Please route the gas line from the left tap to the front burner of an outdoor hob. Coordinates are (right, rearward, up) in mm from the middle of the deck's front edge, top face.

The tap's outlet mouth is at (-60.3, -32.7, -161.2) and faces up, leaning 30 degrees to the rear. The burner's inlet mouth is at (0, 132, -54) and faces straight forward. Both are M12x1 compression joints for 5/16 in tube (7.94 mm), which enters 8 mm; each nut is 13 mm long and must slide back on the tube with its sleeve.

The line passes between two uprights, 108 mm to each side. The burner end can reach 100 °C. Flow is 0.046 L/s of propane at 2.7 kPa. Nothing hangs on it. Build quantity is 2,000 a year.

The two mouths differ in direction, height and side, so the tube needs two bends with a slanting run between them. It leaves the tap along the outlet's axis, turns about 38 degrees, crosses to the middle and turns about 42 degrees into the burner's axis.

I use 5/16 in aluminium tube, 3003-H14, with a 0.9 mm wall. It bends easily, the brass sleeves grip it well, and 100 °C does not trouble it. The 6.1 mm bore keeps the gas at about 1.6 m/s.

Both bends have a 24 mm centre-line radius, three diameters, so the tube does not flatten and one bending tool does both.

The straight ends matter most. There is 52 mm at the tap and 41 mm at the burner. Less the 8 mm inside each joint, that leaves ample room to slide back nut and sleeve.

The model, in FreeCAD:

```python
"""Front gas tube."""

from math import cos, radians, sin, tan

import FreeCAD as App
import Part
from FreeCAD import Vector

HEAVY = 2.66
BURNER_Y = 218
BASE_Z = -54
INLET_Y = -71
LEAN = 30
KNOB_PITCH = 120.6
KNOB_Y = -70
KNOB_Z = -172
BRACKET_BACK = 6.2
TAP_L = 56
TAP_PIPE = 18
TUBE = 7.938
TUBE_WALL = 0.9
TUBE_BEND = 24
TUBE_IN = 8
TUBE_RISE, TUBE_TAIL = 60, 50
CONNECTOR_L = 15
KNOB = Vector(-KNOB_PITCH / 2, KNOB_Y, KNOB_Z)
KNOB_X = Vector(0, sin(radians(LEAN)), cos(radians(LEAN)))
KNOB_NORMAL = Vector(0, -cos(radians(LEAN)), sin(radians(LEAN)))


def tube_corners():
    """The left tap feeds the front burner."""
    start = KNOB + KNOB_X * (TAP_L / 2 - TUBE_IN) - KNOB_NORMAL * (BRACKET_BACK + HEAVY + TAP_PIPE)
    end = Vector(0, BURNER_Y + INLET_Y - CONNECTOR_L + TUBE_IN, BASE_Z)
    knee = start + KNOB_X * TUBE_RISE
    return [start, knee, end - Vector(0, TUBE_TAIL, 0), end]


def rounded_path(points, radius):
    """A wire through the points, with an arc at each inner corner."""
    edges = []
    last = points[0]
    for before, corner, after in zip(points, points[1:], points[2:]):
        u = (before - corner).normalize()
        v = (after - corner).normalize()
        half = u.getAngle(v) / 2
        setback = radius / tan(half)
        arc_start = corner + u * setback
        arc_mid = corner + (u + v).normalize() * (radius / sin(half) - radius)
        arc_end = corner + v * setback
        edges.append(Part.LineSegment(last, arc_start).toShape())
        edges.append(Part.Arc(arc_start, arc_mid, arc_end).toShape())
        last = arc_end
    edges.append(Part.LineSegment(last, points[-1]).toShape())
    return Part.Wire(edges)


corners = tube_corners()
radius = TUBE_BEND
d = TUBE
wall = TUBE_WALL

path = rounded_path(corners, radius)


def rod(r):
    """A solid round bar along the path."""
    profile = Part.Wire([Part.makeCircle(r, corners[0], corners[1] - corners[0])])
    return path.makePipeShell([profile], True, False)


result = rod(d / 2).cut(rod(d / 2 - wall))
Part.show(result)
```
